Our hatch lid is a flat polycarbonate panel, 422 mm across and 4 mm thick. It needs a frame that holds it, seals it and lets it be pressed down; 20 a year.

Take the top of the squeezed gasket as zero. The gasket is a ring from radius 214 to 218. The seat inside it has a bore of radius 212, its top 1 mm below zero. A rib of 6 mm radius, centred at radius 213.5, stands in that bore and must stop the lid from turning.

A rim of bore radius 214 turns round your upper part. It presses down, through a 0.5 mm washer of radius 213.5 to 220, with 136 N, and its pressing face ends up 5 mm above zero. Panel and rim should finish flush at 11 mm. The lid lives in sun and spray.

The rim's push should go straight into the gasket, so the frame has a flat ledge out to radius 220, right above it. The ledge is 4.5 mm thick, which with the washer brings the rim to its 5 mm.

ASA stands the sun, and 16 mm sheet gives the whole height: 11 mm above the gasket and a 5 mm spigot below. The spigot, radius 211.6, enters the seat with 0.4 mm of play and has a notch for the rib, so the lid drops in one way only.

Above the ledge a neck of radius 213.5 guides the rim. Inside it a recess 4 mm deep takes the panel flush, with 0.8 mm all round for sealant and a shelf 8.8 mm wide to bond on. That leaves the neck 1.7 mm thick, enough for a guide.

The part in build123d (millimetres):

```python
"""Lid frame."""

import math
from build123d import *

BOW = 45
HULL_TOP = 353
HEIGHT = 385
SEAT_BORE_R = 212
COAMING_R = 220
COAMING_H = 20
SEAT_LUG_R = 6
SEAT_LUG_ROOT_R = 8
PORT_SIDE = BOW + 90
SEAT_RIB_X = 213.5  # the seat's rib, of radius SEAT_LUG_R, in the bore on the port side, keeps the lid from turning
GASKET_T = 6
GASKET_SQUEEZE = 1.5
GROOVE_H = 3.5
GASKET_Z = HULL_TOP + COAMING_H - GROOVE_H
PANEL_R, PANEL_SEAM, FRAME_NECK_R = 211, 0.8, 213.5
PANEL_T = 4
FRAME_Z = GASKET_Z + GASKET_T - GASKET_SQUEEZE
FRAME_H = HEIGHT - FRAME_Z
FRAME_BORE_R = 203
FRAME_LEDGE_T = 4.5
FRAME_DROP = 5
FRAME_PLAY = 0.4


def polar(r, angle):
    return r * math.cos(math.radians(angle)), r * math.sin(math.radians(angle))


def profile(*corners):
    """A sketch through corners (u, v) or (u, v, radius)."""
    with BuildSketch(mode=Mode.PRIVATE) as sketch:
        with BuildLine():
            Polyline(*[c[:2] for c in corners], close=True)
        make_face()
        for corner in corners:
            if len(corner) > 2:
                fillet(sketch.vertices().sort_by_distance((*corner[:2], 0))[0], corner[2])
    return sketch.sketch


def section(*corners):
    """A half section (r, z) to revolve about z."""
    return Plane.XZ * profile(*corners)


def mouth_outline(play=0):
    rib = Vector(polar(SEAT_RIB_X, PORT_SIDE))
    with BuildSketch(mode=Mode.PRIVATE) as plan:
        Circle(SEAT_BORE_R - play)
        with Locations(rib):
            Circle(SEAT_LUG_R + play, mode=Mode.SUBTRACT)
        fillet(plan.vertices().sort_by_distance(rib)[:2], SEAT_LUG_ROOT_R - play)
    return plan.sketch


with BuildPart() as frame:
    revolve(section((0, 0), (COAMING_R, 0), (COAMING_R, FRAME_LEDGE_T), (FRAME_NECK_R, FRAME_LEDGE_T), (FRAME_NECK_R, FRAME_H), (0, FRAME_H)), Axis.Z)
    extrude(mouth_outline(FRAME_PLAY), FRAME_DROP, dir=(0, 0, -1))
    ends = frame.edges().group_by(Axis.Z)
    chamfer(ends[0] + ends[-1], 0.5)
    with Locations((0, 0, FRAME_H)):
        CounterBoreHole(FRAME_BORE_R, PANEL_R + PANEL_SEAM, PANEL_T)

result = frame.part
```
